We need 300,000 conductors a year to join a screw terminal to a plug-in clip in a surge protective device, each carrying 40 kA (8/20 µs) through at least 5 mm². Measured from the device's centreline and floor, the conductor lies on the floor over a 2 mm peg at 14.7 mm, under hold-down walls that end at 23.9 mm, with a 6 mm wide clip welded on at 19.2 mm; its terminal end rests on a stop 17.6 mm up, 28.25 to 29.35 mm out, and a saddle's feet are soldered on top at 28.7 to 30.2 and 39.2 to 40.7 mm, the outer one standing on posts. At 34.7 mm a screw tip brings 100 N of driver push, and a cage 8.7 mm wide inside clamps wire from below with 3.5 kN; a fork busbar on the saddle lifts the tip up to 1.25 mm clear.

Strip 8 × 1.5 mm is pierced, cut to length and bent into a Z, which wastes little metal and suits 300,000 a year. Its 12 mm² warms by only about 3 K in a surge of (40 kA)² × 14 µs = 22,000 A²s, so tinned brass conducts well enough. The 2.4 mm peg hole leaves 8.4 mm², but lies beyond the clip, out of the current's path.

The 8 mm width passes through the cage with 0.35 mm each side. Bends of 1.2 mm inside radius leave the foot flat past the hold-down walls, and the jaw flat from where its stop begins.

The driver's push bends the jaw between stop and outer foot, 9.85 mm apart: 100 × 5.35 × 4.5 / 9.85 = 240 N·mm, or about 80 MPa on 3 mm³. With fork and wire together, the clamping force bows the jaw up until the screw's tip catches it; this needs testing.

The part in CadQuery (millimetres):

```python
"""Terminal strip. Y runs outward from the device's centreline; Z = 0 lies 7 mm below the floor that the strip lies on."""

import cadquery as cq

SCREW_Y = 34.7
FLOOR_Z = 7
CELL_Y = 11.3
PEG_HOLE = 2.4
PEG_Y = 14.7
STRIP_T = 1.5
STRIP_R = 1.2
STRIP_W = 8
RISER_Y = 26.3
MOUTH_H = 8.2
MOUTH_Z = 16.4
TAG_SPAN = 9
JAW_Y, JAW_Z = SCREW_Y + TAG_SPAN / 2 + STRIP_T, MOUTH_Z + MOUTH_H + STRIP_T

RISER_BACK, RISER_FRONT = RISER_Y - STRIP_T / 2, RISER_Y + STRIP_T / 2


def corner(y, z):
    """Selects the bend edge at a corner of the strip's outline."""
    return cq.selectors.NearestToPointSelector((0, y, z))


strip = (
    cq.Workplane("YZ")
    .polyline([
        (CELL_Y + 0.5, FLOOR_Z),
        (RISER_FRONT, FLOOR_Z),
        (RISER_FRONT, JAW_Z - STRIP_T),
        (JAW_Y, JAW_Z - STRIP_T),
        (JAW_Y, JAW_Z),
        (RISER_BACK, JAW_Z),
        (RISER_BACK, FLOOR_Z + STRIP_T),
        (CELL_Y + 0.5, FLOOR_Z + STRIP_T),
    ])
    .close()
    .extrude(STRIP_W / 2, both=True)
)

# inside and outside of the two bends
strip = strip.edges(
    corner(RISER_BACK, FLOOR_Z + STRIP_T) + corner(RISER_FRONT, JAW_Z - STRIP_T)
).fillet(STRIP_R)
strip = strip.edges(
    corner(RISER_FRONT, FLOOR_Z) + corner(RISER_BACK, JAW_Z)
).fillet(STRIP_R + STRIP_T)

peg_hole = (
    cq.Workplane("XY", origin=(0, PEG_Y, FLOOR_Z))
    .circle(PEG_HOLE / 2)
    .extrude(STRIP_T)
)

result = strip.cut(peg_hole)
```
